A cable housing on a moving carriage is open underneath and needs a removable cover over its 230 V wiring. From the carriage's centre, the housing's flat underside spans x = −100 to 100 mm and y = 76.5 to 128 mm. Its hollow lies within x = −92 to 52 and y = 88 to 124 mm, and a lead channel 36 mm wide at x = 0 runs from it to y = 76.5 mm. M3 threads are at (−96, 90), (−96, 123.5), (−51, 123.5) and (44, 123.5). The housing's own screws, with heads 7.6 mm across, sit at x = ±36 and ±48 mm, y = 80.5 mm, and must stay reachable. A cable clamp begins at x = 57.5 mm, and a socket recess 33 mm wide cuts in from the outer edge at x = −72 mm to y = 121 mm. The yearly need is 400.

A flat lid does the job, laser-cut from 2 mm 5052 sheet: stiff enough between four M3 screws, and metal like the housing it closes.

Being metal, it must also be earthed, and its screws alone don't make sure of that: the housing is earthed but anodised, and the screws go in with threadlocker, so a loose 230 V wire could make the lid live. The housing's designer is therefore asked to keep a spot 8 mm across round the thread at (−96, 123.5) free of anodising. The lid stays bare, and that screw then clamps metal on metal. Until the housing's drawing shows the spot, nothing surely earths the lid, and it must not be made.

The main part runs from x = −100 to 56 mm, which covers the hollow and stops 1.5 mm short of the cable clamp. The clamp can stay tight while the lid is off.

Its inner edge is at y = 85 mm, 0.7 mm clear of the housing screws' heads. Those screws therefore stay reachable with the lid on. Only at the lead channel does a tab 40 mm wide reach in to y = 76.5 mm, overlapping the 36 mm channel by 2 mm on each side.

A notch 33 mm wide and 7 mm deep follows the socket's recess, so a plug and its jack screws have free access.

CAD program (CadQuery, mm):

```python
"""Housing lid."""

import cadquery as cq

CLEAR = {2: 2.4, 2.5: 2.9, 3: 3.4, 4: 4.5, 5: 5.5, 6: 6.6}  # ISO 273 medium clearance holes

CAR_L = 200
WAY_W = 36
HOUSING_Y = 128
LEDGE_Y, LID_T = 76.5, 2
LID_X = 56
LID_Y = 85
LID_SCREWS = [(-96, 90), (-96, 123.5), (-51, 123.5), (44, 123.5)]  # the one at (-96, 123.5) is to earth the bare lid, and needs a bare spot round its thread on the housing
USER_AT = (-72, 59.3)
USER_Y = 121
USER_RECESS = (33, 67)


def plate(xs, ys, r):
    return (
        cq.Workplane("XY")
        .center(sum(xs) / 2, sum(ys) / 2)
        .rect(xs[1] - xs[0], ys[1] - ys[0])
        .extrude(LID_T)
        .edges("|Z")
        .fillet(r)
    )


def about(middle, size):
    return middle - size / 2, middle + size / 2


lid = (
    plate((-CAR_L / 2, LID_X), (LID_Y, HOUSING_Y), 1)
    .union(plate(about(0, WAY_W + 4), (LEDGE_Y, HOUSING_Y), 1))
    .cut(plate(about(USER_AT[0], USER_RECESS[0]), (USER_Y, HOUSING_Y + 2), 1))
    .faces(">Z")
    .workplane(origin=(0, 0, 0))
    .pushPoints(LID_SCREWS)
    .hole(CLEAR[3])
)

result = lid
```
